Front shell of a two-handed controller, 104 × 56 mm; 200,000 a year. Datum: middle of the face, z outward.
- Rear shell: joint at z −14.5; 2 mm screws at (±30, 19), (±39, −15.5).
- Circuit board: top at z −12.7; 1.7 mm screws at (24.5, 10.5), (−24.5, −10.5).
- Sticks: domes of 10.4 mm radius about (±36.2, 0, −7.7), tilting 25°.
- Nine keys, 6.2 mm across, flange 7.1: (0, 0), (±17.4, 0 and ±10.1), (±41.4, 17.4). They press small switches and must not tip.
- Four 1.1 mm light pipes from (9.1, 17.7), 3.7 mm apart.
- Two antenna bars on 1.5 mm pins at (±29.3, 30), standing up to z −4.
- Phone: rubber pads at (±42.7, −21.2, −8.5) take 3.5 N each. The jaw closes into the lower edge, |x| < 30 at its top.
- The jaw's slide, 26 mm wide, runs under z −14.5 and must be held down; screws from the rear at (±16.7, −18.3).
- Two springs, 3.7 mm across, of 0.35 mm wire, draw the jaw in along x = ±4, z −16; their coils end at y 23.4. Their pegs on the rear shell, at y 24.2, end at z −14.5; this part must keep the springs on them.

The face carries the sticks and nine keys, so I hang the board on it and let one ABS moulding align both. The walls are 1.2 mm and part at the joint.

Each stick well narrows to a throat of 9 mm radius, which passes the dome with about 0.4 mm. The dome turns about its own centre, so that gap stays the same for as long as the dome reaches past the throat. The dome's rim lies 76° from its axis and the throat's edge at 56°, so this holds to about 20° of tilt; at the full 25° the rim stands clear of the throat and the gap on that side opens to 0.9 mm. A dome that reaches 82° would keep it at 0.4 mm. Each key runs in a collar that reaches 4.5 mm behind the face. A plain hole in a 1.2 mm wall would let it tip off its switch.

Bosses come down to the board for its two screws and for the four case screws. The lower corners are cut back behind the face to seat the phone's pads, and the middle of the lower edge is open for the jaw. Two shelves, 1.4 mm thick with gussets, lie over the slide's edges and hold it down; the screws beside them tie them to the rear shell. Along the top, a plinth with two lugs holds the antenna pins' ends.

Two ribs end 0.05 mm above the springs' pegs, so a hook of 0.35 mm wire can't slip off. As drawn they foul the springs: they start at y 22.8 and reach down to z −14.45, while the coils stand up to −16 + 1.85 = −14.15 as far as y 23.4. Each rib so presses 0.3 mm into the last coils. The ribs must start at y 24 instead; they then clear the coils by 0.6 mm and still cover the hook behind the peg.

CAD program (CadQuery, mm):

```python
"""Controller front."""

from math import atan2, cos, degrees, radians, tan

import cadquery as cq

wall = 1.1
draft = 1.0
play = 0.15
body_screw = dict(d=1.7, pilot=1.35, boss=3.8)
case_screw = dict(d=2.0, pilot=1.6, boss=4.4)  # controller
case_plan = [(0, -32.2, 255), (48.6, -24.2, 5), (54.2, 0, 82), (48.6, 23.6, 5), (0, 29.8, 330)]
case_wall = 1.2
case_seam = -14.5
case_edge = 2.6
brow_plan = [(27, 15.6, 2), (35, 22.6, 2), (56, 20.2), (56, 36)]
jaw_plan = [(30.5, -15.2, 1.5), (47.4, -34.8)]
stick_x = 36.2
well_r = 12.8
face_keys = [(0, 0), *((s * 17.4, y) for s in (-1, 1) for y in (10.1, 0, -10.1)), (-41.4, 17.4), (41.4, 17.4)]
face_key_d = 6.2
key_collar_depth, key_collar_wall = 4.5, 1  # guides a face key, so that its foot stays over the switch
indicators = [(9.1 + 3.7 * k, 17.7) for k in range(4)]
bar_pivot, bar_root, bar_depth, bar_washer = (29.3, 30), 2.4, 8, 0.3
bar_pin_d, bar_pin_length, bar_pin_drop = 1.5, 14, 3.6  # dowel pin ISO 2338
case_screws = [(s * x, y) for x, y in [(30, 19), (39, -15.5)] for s in (1, -1)]
radio_board_z, radio_board_thickness = -13.9, 1.2
radio_screws = [(24.5, 10.5), (-24.5, -10.5)]  # hold the board and the keys in the front shell
slide_half = 13
slide_rail = 2.2
holder_screws, shelf_y = [(16.7, -18.3), (-16.7, -18.3)], -23.6  # the front shell's shelves hold the slide down as far as shelf_y
holder_lanes = (4, -4)
holder_pegs = (24.2, -21)
peg_base = (6.2, 23)
pad_z = -8.5
case_pad = (42.7, -21.2)


def lean(height, angle=draft):
    return abs(height) * tan(radians(angle))


def rect(x0, x1, y0, y1, r=0.0):
    return [(x0, y0, r), (x1, y0, r), (x1, y1, r), (x0, y1, r)]


def flipped(corners):
    return [(-c[0], *c[1:]) for c in reversed(corners)]


def symmetric(half):
    """A whole outline from its right half."""
    return half + [c for c in flipped(half) if c[0]]


def outline(corners, z=0.0, inset=0.0):
    """The closed edges at height z through corners (x, y) or (x, y, radius), drawn inset inside them."""
    points = [cq.Vector(c[0], c[1], z) for c in corners]
    hand = 1 if sum(a.cross(b).z for a, b in zip(points, points[1:] + points[:1])) > 0 else -1
    bends = []
    for k, corner in enumerate(corners):
        a = (points[k] - points[k - 1]).normalized()
        b = (points[(k + 1) % len(points)] - points[k]).normalized()
        turn = atan2(a.cross(b).z, a.dot(b))
        p = points[k] + cq.Vector(-a.y - b.y, a.x + b.x, 0) * (hand * inset / (1 + a.dot(b)))
        r = max(corner[2] - (inset if turn * hand > 0 else -inset), 0.1) if len(corner) > 2 and corner[2] else 0
        reach = r * tan(abs(turn) / 2)
        middle = p + (b - a).normalized() * (r * (1 / cos(turn / 2) - 1)) if r else None
        bends.append((p - a * reach, middle, p + b * reach))
    edges = []
    for (start, middle, end), following in zip(bends, bends[1:] + bends[:1]):
        if middle is not None:
            edges.append(cq.Edge.makeThreePointArc(start, middle, end))
        if (following[0] - end).Length > 1e-5:
            edges.append(cq.Edge.makeLine(end, following[0]))
    return edges


def polygon_face(*points):
    return cq.Face.makeFromWires(cq.Wire.makePolygon(points, close=True))


def round_face(a, b):
    """The cone or cylinder between two arcs on one axis: the round side of a wedge."""
    start, low, high = a.startPoint(), a.arcCenter(), b.arcCenter()
    axis = (start - low).cross(a.tangentAt(0))
    section = polygon_face(low, start, b.startPoint(), high)
    wedge = cq.Solid.revolve(section, degrees(a.Length() / a.radius()), low, low + axis)
    return next(f for f in wedge.Faces() if f.geomType() != "PLANE")


def stack(corners, *levels):
    """An outline extruded between two levels (z, inset)."""
    lower, upper = [outline(corners, z, inset) for z, inset in levels]
    faces = [cq.Face.makeFromWires(cq.Wire.assembleEdges(ring)) for ring in (lower, upper)]
    for a, b in zip(lower, upper):
        if a.geomType() != "CIRCLE":
            faces.append(polygon_face(a.startPoint(), a.endPoint(), b.endPoint(), b.startPoint()))
        elif (a.arcCenter() - b.arcCenter()).cross(cq.Vector(0, 0, 1)).Length < 1e-5:
            faces.append(round_face(a, b))
        else:
            faces.append(cq.Face.makeRuledSurface(a, b))
    return cq.Workplane(obj=cq.Solid.makeSolid(cq.Shell.makeShell(faces)).fix())


def prism(corners, z0, z1, angle=draft, inset=0.0):
    """An extrusion that has its full size at z0 and narrows toward z1 by the draft."""
    return stack(corners, (z0, inset), (z1, inset + lean(z1 - z0, angle)))


def turned(*profile):
    """A profile of (radius, z), revolved about Z."""
    return cq.Workplane("XZ").polyline(profile).close().revolve(360, (0, 0), (0, 1))


def post(d, z0, z1, angle=draft):
    """A boss or a hole that has its diameter at z0 and narrows toward z1."""
    return turned((0, z0), (d / 2, z0), (d / 2 - lean(z1 - z0, angle), z1), (0, z1))


def seat(d, z0, z1, lead=0.3):
    """A straight bore that opens at z0 with a lead-in."""
    way = 1 if z1 > z0 else -1
    return turned((0, z0), (d / 2 + lead * 0.6, z0), (d / 2, z0 + way * lead), (d / 2, z1), (0, z1))


def pilot(screw, z0, z1):
    """The hole for a thread-forming screw, which enters at z0."""
    way, r, taper = (1 if z1 > z0 else -1), screw["pilot"] / 2, lean(z1 - z0, 0.6) / 2
    return turned((0, z0), (screw["d"] / 2 + 0.03, z0), (r + taper, z0 + way * 0.3), (r - taper, z1), (0, z1))


def side_view(corners, x0, x1):
    """An outline of (y, z), extruded along X."""
    return cq.Workplane("YZ", origin=(x0, 0, 0)).polyline(corners).close().extrude(x1 - x0)


def pair(solid):
    """A feature and its mirror image."""
    return solid.mirror("YZ", union=True)


def placed(solid, places):
    """Copies of a feature at places (x, y)."""
    return cq.Workplane().pushPoints(places).eachpoint(lambda loc: solid.val().moved(loc))


def case_half(inset=0.0):
    """Half of the case, from its seam to its rounded face; with an inset, its room."""
    half = prism(symmetric(case_plan), case_seam, -inset, inset=inset)
    return half.faces(">Z").edges().fillet(case_edge - inset)


def brow(inset=0.0):
    """What is taken off the face where the upper panel slopes away."""
    slope = (
        cq.Workplane(origin=(0, 0, -150))
        .box(300, 300, 150, centered=(True, True, False))
        .rotate((0, 0, 0), (1, 0, 0), -6)
        .translate((0, brow_plan[0][1], -0.35 - inset))
    )
    return prism(symmetric(brow_plan), -8, 2, -3, -inset).cut(slope)


def jaw_recess(inset=0.0):
    """The phone holder's place; it narrows toward the seam."""
    return prism(symmetric(jaw_plan), 1, case_seam - 1, 0.6, inset)


def corner_room(z0, z1, inset=0.0, angle=0.6):
    """What is taken off the case's lower corners, behind the face, for a phone's upper edge."""
    return stack(rect(-70, 70, -50, case_pad[1]), *((z, inset + (z - pad_z) * tan(radians(angle))) for z in (z0, z1)))


def face_lines():
    """Seams that cross the case's upper corners."""
    line = prism([(31, 22.8), (31.4, 22.8), (33.4, 30), (33, 30)], -6, 1, -3)
    return pair(line.cut(case_half(0.2).cut(brow(0.2))))


w, board_top = case_wall, radio_board_z + radio_board_thickness
shell = case_half().cut(brow()).cut(jaw_recess(-0.2)).cut(face_lines())

# The plinth that stops the antenna bars, and the lugs that take their pins
x, y = bar_pivot
plinth_y = y - bar_root - 0.02
lug_z, pin_end = case_seam + bar_depth + bar_washer, case_seam - bar_pin_drop + bar_pin_length + 0.1
face = [(23, case_seam), (plinth_y, case_seam), (plinth_y + 0.09, lug_z), (plinth_y + 0.06, lug_z + 1.7), (23, lug_z + 1.7)]
plinth = prism(rect(-x - 4.5, x + 4.5, 24, y), case_seam, lug_z + 1.7, 0.6).intersect(side_view(face, -2 * x, 2 * x))
shell = (
    shell.union(plinth)
    .union(pair(prism(rect(x - 3, x + bar_root, 24.5, y + 2.3, 0.4), lug_z, pin_end + wall)))
    .cut(pair(seat(bar_pin_d + 0.05, lug_z, pin_end).translate((x, y, 0))))
    .cut(pair(post(1, lug_z, 0, 0).translate((x, y, 0))))
)

corner_wall = corner_room(case_seam, 0, -w, -0.6).cut(corner_room(case_seam, 0))
room = case_half(w).cut(brow(w)).cut(jaw_recess(-0.2 - w)).cut(corner_wall)
shell = shell.cut(room).cut(corner_room(case_seam, -case_edge))

sticks = [(stick_x, 0), (-stick_x, 0)]
well = turned(
    (well_r, -w), (well_r, 0), (well_r - 0.8, 0.8), (well_r - 1.5, 0.8),
    (9, -1.2), (9, -1.7), (9.8, -2.5), (well_r - 1.2, -w),
)
shell = shell.cut(placed(post(2 * well_r - 2, -w, 0, 0), sticks)).union(placed(well, sticks))
inner = case_half(w / 2).cut(brow(w / 2))

# A collar behind each key's hole
bore = face_key_d / 2 + play
mouth = bore + lean(key_collar_depth - 0.5, 0.6)
root = mouth + key_collar_wall + lean(key_collar_depth - w, 0.6)
collar = turned(
    (0, -key_collar_depth), (mouth + key_collar_wall, -key_collar_depth),
    (root, -w - 0.3), (root + 0.4, -w + 0.1), (0, -w + 0.1),
)
key_hole = turned((0, -key_collar_depth), (mouth, -key_collar_depth), (bore, -0.5), (bore + 0.5, 0), (0, 0))
shell = (
    shell.union(inner.intersect(placed(collar, face_keys)))
    .cut(placed(key_hole, face_keys))
    .cut(placed(post(1.2, -3, 0, 0), indicators))
)

# Ribs that keep the holder's springs on their pegs, and the springs' way through the wall
for x in holder_lanes:
    rib = prism(rect(x - 0.6, x + 0.6, holder_pegs[0] - 1.4, 26.6), case_seam + 0.05, 0, -0.6)
    shell = shell.union(rib.intersect(inner))
shell = shell.cut(prism(rect(-peg_base[0], peg_base[0], -17, -12), case_seam, radio_board_z))

for places, screw in ((case_screws, case_screw), (radio_screws, body_screw)):
    boss = post(screw["boss"] - 0.2, board_top, 0, -draft)
    shell = shell.union(inner.intersect(placed(boss, places)))
    shell = shell.cut(placed(pilot(screw, board_top, board_top + 7), places))

# Shelves over the slide's rails, each with a gusset and a screw boss
(x, y), wall_y, rail = holder_screws[0], jaw_plan[0][1] + 0.5, slide_half - slide_rail / 2
shelf = prism(
    [(rail - 1.7, wall_y), (rail - 1.7, shelf_y, 0.5), (rail + 2, shelf_y, 1), (x + 2.3, y - 2, 1), (x + 2.3, wall_y)],
    case_seam,
    case_seam + 1.4,
)
gusset = prism(rect(rail - 0.7, rail + 0.7, shelf_y, wall_y), case_seam, 0, 0.6).intersect(
    side_view(
        [(wall_y, case_seam), (shelf_y + 1.3, case_seam), (shelf_y + 1.3, case_seam + 1.4), (wall_y, -w - 0.4)], 0, 30
    )
)
shell = (
    shell.union(pair(shelf))
    .union(pair(gusset))
    .union(pair(post(body_screw["boss"] + 0.1, case_seam, case_seam + 6.4).translate((x, y, 0))))
    .union(pair(prism(rect(x - 0.6, x + 0.6, y, wall_y), case_seam, case_seam + 6)))
    .cut(pair(pilot(body_screw, case_seam, case_seam + 5.3).translate((x, y, 0))))
)

result = shell
```
